A pool robot's tracks are driven by one small gear on the end of a gearmotor's shaft. It runs in pool water, with no grease.
- Mate: a wheel with internal teeth, module 1.75, 20° pressure angle. It needs 11 teeth on the pinion and 23.2 mm over the tips.
- Shaft: 8 mm, ending in a square 10.5 mm long, of which 10 mm lie in the pinion, 6 mm across flats at its tip and widening 0.6° a side. The end is tapped M3 for a screw with a head 5.6 mm across and 2.4 mm high.
- Nothing may stand out more than 14.5 mm from the inner face.
- Torque: 1.5 N m at 100 rpm, 2.5 N m at peaks, in both directions.
- 200,000 a year.

Unlubricated running in water points to acetal, injection moulded. With 11 teeth a standard profile is undercut. Avoiding that takes a shift of (17 - 11) / 17 = 0.35, which keeps the roots full.

I use the whole 14.5 mm as face width. The load is 1.5 / 0.0096 = 156 N, and with a form factor of about 0.38 the root sees 156 / (14.5 x 1.75 x 0.38) = 16 MPa, or 27 at the peak. The flanks have no draft, so that they bear over the full width.

The socket has the shaft's own taper and is 0.03 mm tighter on each side, so the screw draws it up without play in reversing. The screw bears on a 2 mm web at the shaft's end. Its head lies in a 9 mm pocket and ends 0.1 mm below the face.

The model, in build123d:

```python
"""Pinion."""

from functools import cache
from math import acos, atan2, copysign, cos, pi, radians, sin, tan
from build123d import *

DRAFT = 1
FINE_DRAFT = 0.6
M3_CORED = 3.3
PINION_M = 1.75
PINION_TEETH = 11
PINION_W = 14.5
PINION_SHIFT, PINION_TIP_D = 0.35, 23.2  # shifted, so that the roots are full: 16 MPa at 1.5 N m
SHAFT_D, SHAFT_FLATS = 8, 6
HUB_WEB, HEAD_ROOM = 2, 6.4  # under and round the screw in a shaft's end
CUT, KEEP, ASIDE = Mode.SUBTRACT, Mode.INTERSECT, Mode.PRIVATE


def lean(height, draft=DRAFT):
    return abs(height) * tan(radians(draft))


def outline(corners, inset=0):
    """A face through corners (u, v) or (u, v, radius), drawn in by inset."""
    points = [Vector(*c[:2]) for c in corners]
    hand = copysign(1, sum(a.cross(b).Z for a, b in zip(points, points[1:] + points[:1])))
    ends, edges = [], []
    for k, corner in enumerate(corners):
        a, b = (points[k] - points[k - 1]).normalized(), (points[(k + 1) % len(points)] - points[k]).normalized()
        turn = atan2(a.cross(b).Z, a.dot(b))
        left = Vector(-(a + b).Y, (a + b).X).normalized()
        point = points[k] + left * (hand * inset / cos(turn / 2))
        if len(corner) == 2:
            ends.append((point,))
            continue
        r = max(corner[2] - inset * hand * copysign(1, turn), 0.1)
        run = r * abs(tan(turn / 2))
        ends.append((point - a * run, point + left * copysign(r / cos(turn / 2) - r, turn), point + b * run))
    for here, after in zip(ends, ends[1:] + ends[:1]):
        if len(here) == 3:
            edges.append(Edge.make_three_point_arc(*here))
        if (after[0] - here[-1]).length > 1e-6:
            edges.append(Edge.make_line(here[-1], after[0]))
    return Face(Wire(edges))


def rect(u0, u1, v0, v1, *radius):
    return [(u0, v0, *radius), (u1, v0, *radius), (u1, v1, *radius), (u0, v1, *radius)]


def turned(corners, on=Plane.XY, mode=Mode.ADD):
    """A revolve of (radius, height) corners about the plane's normal."""
    return revolve(Plane(on.origin, on.x_dir, -on.y_dir) * outline(corners), Axis(on.origin, on.z_dir), mode=mode)


def peg(d, z0, z1, on=Plane.XY, mode=Mode.ADD, draft=DRAFT, lead=0):
    """A round boss or cored hole, d across at z0; lead chamfers a boss's tip or a hole's mouth."""
    r, tip, step = d / 2, d / 2 - lean(z1 - z0, draft), copysign(lead, z1 - z0)
    side = [(r, z0), (tip, z1)]
    if lead:
        side = [(r + lead, z0), (r, z0 + step), (tip, z1)] if mode == CUT else [(r, z0), (tip, z1 - step), (tip - lead, z1)]
    return turned([(0, z0), *side, (0, z1)], on, mode)


LEAD_IN = 0.4


def tooth_flank(module, teeth, backlash, root, shift=0, tip=None):
    """(radius, half angle) from the root to the tip of a 20 degree involute tooth."""
    pitch, pressure = module * teeth / 2, radians(20)
    base, tip = pitch * cos(pressure), tip or pitch + module
    involute = lambda r: tan(acos(min(base / r, 1))) - acos(min(base / r, 1))
    half = (module * (pi / 2 + 2 * shift * tan(pressure)) - backlash) / (2 * pitch) + involute(pitch)
    start = max(base, pitch - root)
    return [(r, half - involute(r)) for r in (start + (tip - start) * k / 4 for k in range(5))]


def pinion_section():
    depth = (1.25 - PINION_SHIFT) * PINION_M
    flank = tooth_flank(PINION_M, PINION_TEETH, 0.15, depth, PINION_SHIFT, PINION_TIP_D / 2)
    root = PINION_M * PINION_TEETH / 2 - depth
    polar = lambda r, a: (r * cos(a), r * sin(a))
    edges, step, (base, foot) = [], 2 * pi / PINION_TEETH, flank[0]
    for k in range(PINION_TEETH):
        rise, fall = [polar(r, k * step - a) for r, a in flank], [polar(r, k * step + a) for r, a in reversed(flank)]
        gap = [fall[-1], polar(root, (k + 0.5) * step), polar(base, (k + 1) * step - foot)]
        edges += [Edge.make_three_point_arc(*rise[::2]), Edge.make_line(rise[-1], fall[0]), Edge.make_three_point_arc(*fall[::2]), Edge.make_three_point_arc(*gap)]
    return Face(Wire(edges))


SQUARE_L = 10  # of the shaft's end in the pinion


@cache
def make_pinion():
    """The flanks have no draft, and the shaft's square has the socket's taper, so that both bear over their whole length."""
    half = SHAFT_FLATS / 2 - 0.03
    with BuildPart() as pinion:
        extrude(pinion_section(), PINION_W, dir=(0, 0, 1))
        with BuildPart(mode=ASIDE) as socket:
            peg(SHAFT_D + 0.1, SQUARE_L, 0, draft=-FINE_DRAFT)
            loft([Plane.XY.offset(z) * outline(rect(-half, half, -half, half), -lean(SQUARE_L - z, FINE_DRAFT) - LEAD_IN * (z == 0)) for z in (0, LEAD_IN, SQUARE_L)], ruled=True, mode=KEEP)
        add(socket.part, mode=CUT)
        peg(HEAD_ROOM + 2.6, PINION_W, SQUARE_L + HUB_WEB, mode=CUT)
        peg(M3_CORED, SQUARE_L + HUB_WEB, SQUARE_L, mode=CUT)
    return pinion.part


result = make_pinion()
```
